A robot's forearm is a hollow taper, and the wires in it, a bundle 4.9 mm thick and under 100 g per metre, need a support that keeps them from beating on the wall at up to 2 g. Measured from the root face, the bore narrows from 59 mm to 44 mm at the tip face, 238 mm away. The tip face has two M3 threads, 8 mm apart and 27 mm from the axis, and the joint beyond it has a 65 mm opening. At the root the end face inside the joint is a rim only 2.5 mm wide, and there the wires arrive on the axis and need some 80 mm to move over to the side. Yearly need: 1,000.

The root's 2.5 mm rim has no room for an M3 thread, so the support hangs from the tip face alone. It is a strip of 5052 sheet, 1.9 mm thick and 18 mm wide, laser cut with one foot bent outward.

The strip starts 85 mm from the root, which leaves the wires their way over from the axis, and so about 153 mm stands free. Strip and wires together weigh some 0.19 g/mm. At 2 g the free end bends by wL⁴/8EI = 0.4 mm, far less than its gap to the wall. At the tip, where the bore is narrowest, the strip's edges clear it by 2.3 mm.

Three waists, 60 mm apart and 10 mm wide, hold the cable ties in place. The corners of the foot and of the free end are rounded to 3 mm; the foot stays 1 mm inside the 65 mm opening.

CAD program (FreeCAD, mm):

```python
"""Forearm rail."""

import math
import FreeCAD as App
import Part
from FreeCAD import Vector

FOREARM = 442  # J3 to J5
CLEAR = {3: 3.4}
WRIST_J = dict(port=68, rim=10)
ELBOW_NOSE = 138
COUPLING_T = 8
FORE_LENGTH = FOREARM - ELBOW_NOSE - COUPLING_T - (WRIST_J["port"] - WRIST_J["rim"])
RAIL_T = 1.9
RAIL_W = 18
RAIL_BEND = 2
RAIL_CORNER = 3
RAIL_TOE = 3.8
RAIL_PITCH = 8
WAIST_L, WAIST_W = 5, 10  # for a tie
FORE_RAIL = dict(back=17.5, start=85, feet={FORE_LENGTH: 27}, ties=range(93, 215, 60))


def line(a, b):
    return Part.LineSegment(a, b).toShape()


def arc(a, b, c):
    return Part.Arc(a, b, c).toShape()


def slot(x, y, z):
    """A tie slot through the rail, long in y."""
    r = WAIST_L / 2
    c = (RAIL_W - WAIST_W) / 2 - r
    a, b = Vector(x, y - c, z - r), Vector(x, y + c, z - r)
    d, e = Vector(x, y + c, z + r), Vector(x, y - c, z + r)
    outline = Part.Wire([
        line(a, b),
        arc(b, Vector(x, y + c + r, z), d),
        line(d, e),
        arc(e, Vector(x, y - c - r, z), a),
    ])
    return Part.Face(outline).extrude(Vector(RAIL_T, 0, 0))


back, start = FORE_RAIL["back"], FORE_RAIL["start"]
face, end = back - RAIL_T, max(FORE_RAIL["feet"])
toe = FORE_RAIL["feet"][end] + RAIL_TOE

# Both bend radii share one centre
bend_x, bend_z = back + RAIL_BEND, end - RAIL_BEND
outer = RAIL_BEND + RAIL_T
s = math.sqrt(0.5)


def point(x, z):
    return Vector(x, -RAIL_W / 2, z)


profile = Part.Wire([
    line(point(back, start), point(face, start)),
    line(point(face, start), point(face, bend_z)),
    arc(point(face, bend_z), point(bend_x - outer * s, bend_z + outer * s), point(bend_x, end + RAIL_T)),
    line(point(bend_x, end + RAIL_T), point(toe, end + RAIL_T)),
    line(point(toe, end + RAIL_T), point(toe, end)),
    line(point(toe, end), point(bend_x, end)),
    arc(point(bend_x, end), point(bend_x - RAIL_BEND * s, bend_z + RAIL_BEND * s), point(back, bend_z)),
    line(point(back, bend_z), point(back, start)),
])
piece = Part.Face(profile).extrude(Vector(0, RAIL_W, 0))

# The four corners are the only edges as long as the sheet is thick
corners = [e for e in piece.Edges if abs(e.Length - RAIL_T) < 1e-4]
piece = piece.makeFillet(RAIL_CORNER, corners)

cuts = [slot(face, side * RAIL_W / 2, z) for z in FORE_RAIL["ties"] for side in (-1, 1)]
for z, x in FORE_RAIL["feet"].items():
    for side in (-1, 1):
        cuts.append(Part.makeCylinder(CLEAR[3] / 2, RAIL_T, Vector(x, side * RAIL_PITCH / 2, z)))

result = piece.cut(cuts).removeSplitter()
Part.show(result)
```
